Where a servo's lead leaves the case, something must seal its three 1.3 mm wires and keep a tug on them from reaching the solder. The wires lie side by side at 2.1 mm pitch. They pass a 1.3 mm end wall through a notch that is 6.6 mm wide at its foot, flares by 9 degrees a side and is 3.4 mm deep; the wires' centres are 1.5 mm above the foot. Behind the wall is a pocket with a foot 8.4 mm wide, 0.8 mm deep along the wires. A flat frame closes the notch from above. The case's gasket crosses the notch there, starting 0.55 mm in from the outer face, in a rebate 0.42 mm deep. Mud and splashes reach the outside. Make it for 100,000 servos a year.

A soft plug between two flanges does both jobs. I mould it in nitrile rubber, with three pins on a slide for the wire holes.

The middle is 7.5 mm wide at its foot in the 6.6 mm notch, so each side is squeezed by 0.45 mm. The notch's flare leads it in. At the outer edge it stands 0.45 mm above the notch, and the frame presses that down. From 0.55 mm inward it drops to 2.98 mm, so that the gasket's rebate runs on across it without a step.

The flanges are 8.4 mm wide at the foot, 0.9 mm more a side than the notch. The inner one is 0.8 mm thick and fills its pocket; the outer one is 1 mm. They take a pull on the lead in either direction once the wires are glued in. The 1.1 mm holes grip the 1.3 mm wires, with 1 mm of rubber between holes.

CAD program (CadQuery, mm):

```python
"""Grommet. Its origin is on the outer face of the end wall, at the foot of the notch."""

from math import radians, tan
import cadquery as cq

CASE_W = 20
FRAME_Z = 5.3
WALL = 1.3
LAND, REBATE_H = 0.55, 0.42  # each side of a joint has half of the gasket's room
LEAD_PITCH = 2.1
LEAD_Z, NOTCH_W, NOTCH_Z, NOTCH_FLARE = 3.4, 6.6, 1.9, 9
GROMMET_W, GROMMET_OUT, GROMMET_IN, GROMMET_SQUEEZE = 8.4, 1, 0.8, 0.45
GROMMET_HOLE = 1.1  # seals a wire, which is glued in, so that the flanges take a pull on the lead


def notch_section(x, width):
    """Across the grommet's notch, from its foot up. The flare leads the grommet in."""
    height = FRAME_Z - NOTCH_Z + GROMMET_SQUEEZE
    top = width / 2 + height * tan(radians(NOTCH_FLARE))
    return (
        cq.Workplane("YZ", origin=(x, 0, 0))
        .polyline([(-width / 2, 0), (width / 2, 0), (top, height), (-top, height)])
        .close()
    )


def lead_section():
    """The holes for the lead's three wires, which are parted where they pass the grommet."""
    return (
        cq.Workplane("YZ")
        .center(0, LEAD_Z - NOTCH_Z)
        .rarray(LEAD_PITCH, 1, 3, 1)
        .circle(GROMMET_HOLE / 2)
    )


height = FRAME_Z - NOTCH_Z
part = notch_section(-GROMMET_OUT, GROMMET_W).extrude(GROMMET_OUT)
for x, length, width in ((0, WALL, NOTCH_W + 2 * GROMMET_SQUEEZE), (WALL, GROMMET_IN, GROMMET_W)):
    part = part.union(notch_section(x, width).extrude(length))

# The gasket's rebate runs on across it
part = part.cut(
    cq.Workplane("XY")
    .box(GROMMET_W, CASE_W, height, centered=(False, True, False))
    .translate((LAND, 0, height - REBATE_H))
)
part = part.cut(lead_section().extrude(GROMMET_W, both=True))

result = part
```
